Under the main plate of a small quadcopter hang two circuit boards, and beside them stands a radio antenna. One part is to carry both. Datum: body centre, x to the left, y toward the tail, z = 0 on the plate's underside.
- Countersunk M2 screws come down through the plate at (±10, -17.8) and (±10, -12.6).
- The boards hang on four M2 screws from below, in a 20 mm square about (0, -17.5).
- The antenna's rubber hub is 4.8 mm thick and 39 mm long, centred at (25.5, -15.5, -1.5). Its top leans 26° to the tail and 3° inward.
- A tapered stub, 4.6 mm thick at the hub's axis and 3.4 mm at its tip 6.5 mm from that axis, leaves the hub toward the nose, 3.5 mm below centre, with a 0.9 mm lead. The lead's far end is already plugged in when the antenna is fitted.
- The antenna is pressed in and pulled out by hand, from behind. It must not slide or twist.
- The plate's edge is at x 15.5. Propeller tips sweep 44.4 mm about (69.5, ±50.5).
- 150 a year.

The antenna's skewed axis decides the process: printed in PA12 powder, the clip can lean as it likes at no extra cost.

Two rails, 5.6 mm wide and 3.4 mm thick, lie under the plate. That thickness just holds a 3 mm heat-set insert, and each rail has four: two for the plate's screws, two for the boards'. A thin bar ties the rails together.

From the left rail a tongue and a tapering web reach past the plate's edge to the clip, which is 10.4 mm wide and 19 mm tall. Its seat is 4.5 mm, so it squeezes the rubber hub by 0.15 mm a side. The mouth at the back narrows to 3.9 mm with a lead-in, and the soft hub gives way as it goes through.

The stub wedges in a tapered hole 0.1 mm a side too small, which stops sliding and twisting. The lead is already plugged in and can't be threaded through, so a 1 mm slit runs right out to the side and the lead is laid in through it.

CAD program (CadQuery, mm):

```python
"""Side holder. Hangs under the main plate, z = 0 there, and carries the boards; the dipole is pressed in from behind, its stub through the front."""

import cadquery as cq

DECK_TOP, DECK_T = 68.5, 3  # the main plate
DECK_LOW = DECK_TOP - DECK_T
INSERT_HOLE = 3
CORNERS = {"front left": (1, -1), "front right": (-1, -1), "rear right": (-1, 1), "rear left": (1, 1)}
SPINE = 15.5
DIPOLE_HUB_D = 4.8
DIPOLE_STUB = 6.5
SIDE_DIPOLE = dict(half=66.6, hub=19.5, cap=13.5, feed=-3.5)
SIDE_AT, SIDE_RAKE, SIDE_LEAN = (25.5, -15.5, 64), 26, 3  # the lower tip stands 4 over the floor, the hub 4 from the blades
HOLDER_W, HOLDER_FRONT, HOLDER_BACK, HOLDER_UP, HOLDER_DOWN, HOLDER_SLIT, HOLDER_SLIT_RISE = 10.4, 4, 3.2, 7.5, 11.5, 1, 20
HOLDER_CORNER, HOLDER_EDGE = 2, 1.3
HOLDER_GRIP, HOLDER_MOUTH = 0.3, 3.9  # the seat is this much under the dipole's rubber hub
HOLDER_SCREW_Y, RAIL_W, RAIL_T, TIE_BAR = (-17.8, -12.6), 5.6, 3.4, (3, 1.6)  # the two rails that carry the boards
HOLDER_WEB = [(SPINE + 0.4, [(-25.5, -10), (-14.5, -10), (-8.5, 1.5), (-18.5, 1.5)]), (19, [(-25, -9.6), (-15.7, -9.8), (-10, 2.8), (-17, 2.8)]),
              (22, [(-22, -8.5), (-17, -9.5), (-11.7, 3.8), (-16.2, 4.4)])]  # x, and corners in y and z: at the plate, at the crease and in the clip
PATTERN = 20
STACK_Y = -17.5


def square(centre_y, side=PATTERN):
    return [(sx * side / 2, centre_y + sy * side / 2) for sx, sy in CORNERS.values()]


HOLDER_SCREWS = [(sx * PATTERN / 2, y) for sx in (1, -1) for y in HOLDER_SCREW_Y]
SIDE_PLACE = (
    cq.Location(SIDE_AT)
    * cq.Location((0, 0, 0), (1, 0, 0), -SIDE_RAKE)
    * cq.Location((0, 0, 0), (0, 1, 0), -SIDE_LEAN)
)

place, rail_x = cq.Location((0, 0, -DECK_LOW)) * SIDE_PLACE, PATTERN / 2

clip = (
    cq.Workplane("XZ", origin=(0, HOLDER_BACK, (HOLDER_UP - HOLDER_DOWN) / 2))
    .rect(HOLDER_W, HOLDER_UP + HOLDER_DOWN)
    .extrude(HOLDER_FRONT + HOLDER_BACK)
    .edges("|Y")
    .fillet(HOLDER_CORNER)
    .faces("<Y")
    .edges()
    .fillet(HOLDER_EDGE)
)

# mouth with a lead-in
mouth = [(HOLDER_MOUTH / 2, 0), (HOLDER_MOUTH / 2, HOLDER_BACK / 2), (DIPOLE_HUB_D / 2 + 0.4, HOLDER_BACK + 0.5)]
mouth += [(-x, y) for x, y in reversed(mouth)]
# wedges the stub, against sliding and twisting
wedge = cq.Solid.makeCone(DIPOLE_HUB_D / 2 - 0.2, 1.6, DIPOLE_STUB, cq.Vector(0, 0, SIDE_DIPOLE["feed"]), cq.Vector(0, -1, 0))
# the lead is laid in this slit; it runs right through, as PA12 doesn't stretch
slit = (
    cq.Workplane("XY")
    .box(HOLDER_W, 3 * HOLDER_FRONT, HOLDER_SLIT, centered=(False, True, True))
    .rotate((0, 0, 0), (0, 1, 0), -HOLDER_SLIT_RISE)
    .translate((0, 0, SIDE_DIPOLE["feed"]))
)
seat = (
    cq.Workplane("XY")
    .circle((DIPOLE_HUB_D - HOLDER_GRIP) / 2)
    .extrude(2 * HOLDER_UP, both=True)
    .union(cq.Workplane("XY").polyline(mouth).close().extrude(2 * HOLDER_UP, both=True))
    .union(cq.Workplane(obj=wedge))
    .union(slit)
    .union(cq.Workplane("XY").box(2, HOLDER_SLIT, 4 * HOLDER_UP).translate((HOLDER_W / 2, -1.2, 0)))
)

foot = (
    cq.Workplane("XY", origin=(rail_x, sum(HOLDER_SCREW_Y) / 2, 0))
    .rect(SPINE + 2 - rail_x, 7.6, centered=(False, True))
    .extrude(-RAIL_T)
)
tie_bar = (
    cq.Workplane("XY")
    .box(PATTERN, *TIE_BAR, centered=(True, True, False))
    .translate((0, STACK_Y + PATTERN / 2, -TIE_BAR[1]))
)
sections = [
    cq.Sketch().polygon(web + web[:1]).vertices().fillet(1).moved(cq.Location((0, 0, x)))
    for x, web in HOLDER_WEB
]
web = cq.Workplane("YZ").placeSketch(*sections).loft(ruled=True)

holder = (
    cq.Workplane("XY")
    .pushPoints([(rail_x, STACK_Y), (-rail_x, STACK_Y)])
    .slot2D(PATTERN + RAIL_W, RAIL_W, 90)
    .extrude(-RAIL_T)
    .union(foot)
    .union(tie_bar)
    .union(web)
    .union(cq.Workplane(obj=clip.val().moved(place)))
    .cut(cq.Workplane(obj=seat.val().moved(place)))
    .pushPoints(HOLDER_SCREWS + square(STACK_Y))
    .hole(INSERT_HOLE)
)

result = holder
```
